A spring-applied holding brake needs the moving plate that its springs push on to a friction disc and its coil pulls back by 0.15 mm. About the axis, the iron yoke behind it is 63.8 mm across and bored 21 mm, with the coil's groove between radii 16 and 24. Six springs, 5 mm across and 43 N each, press at radius 28 from 0 degrees on, every 60. In front, the disc rubs between diameters of 40 and 49 mm. Three fixed spacers of 6 mm stand at radius 28, at 30, 150 and 270 degrees, and take this plate's torque, 2.6 N m at most. An 18.5 mm shaft turns inside. The plate's thickness is part of the gap, of which it may use 0.01 mm either way. 20,000 a year.

The plate must carry flux and be flat, so it is blanked from low-carbon DC01, ground on both faces and phosphated.

At 63 mm across it reaches within 0.4 mm of the yoke's edge and covers all six springs. The 22 mm bore clears the shaft by 1.75 mm all round.

Its thickness follows the flux. The inner pole faces it with π × (16² − 11²) = 424 mm². Where that flux turns outward, at radius 16, a 3.8 mm plate offers 2π × 16 × 3.8 = 382 mm², nearly as much.

Three slots, open at the rim, slide on the spacers. They are 6.15 mm wide, so the play of 0.15 mm lets the plate turn by about 0.15 degrees each way. They end at radius 24.9, just outside the rubbing ring. If one spacer took all the torque, it would press with 2600 / 28 = 93 N, which is little on 3.8 mm of steel. The slots' outer corners are rounded R1.5.

The part in build123d (millimetres):

```python
"""Armature."""

import math
from build123d import *

BRAKE_R = 28
BRAKE_ANGLES = (30, 150, 270)
ARMATURE_D = 63
ARMATURE_BORE = 22
ARMATURE_T = 3.8
SPACER_D = 6
SPACER_PLAY = 0.15

with BuildPart() as armature:
    with BuildSketch() as flat:
        Circle(ARMATURE_D / 2)
        with PolarLocations(BRAKE_R + 4, len(BRAKE_ANGLES), BRAKE_ANGLES[0]):
            SlotCenterToCenter(8, SPACER_D + SPACER_PLAY, mode=Mode.SUBTRACT)
        fillet(flat.vertices().filter_by(lambda v: math.hypot(v.X, v.Y) > ARMATURE_D / 2 - 0.01 and abs(v.Y) > 1), 1.5)
        Circle(ARMATURE_BORE / 2, mode=Mode.SUBTRACT)
    extrude(amount=ARMATURE_T)

result = armature.part
```
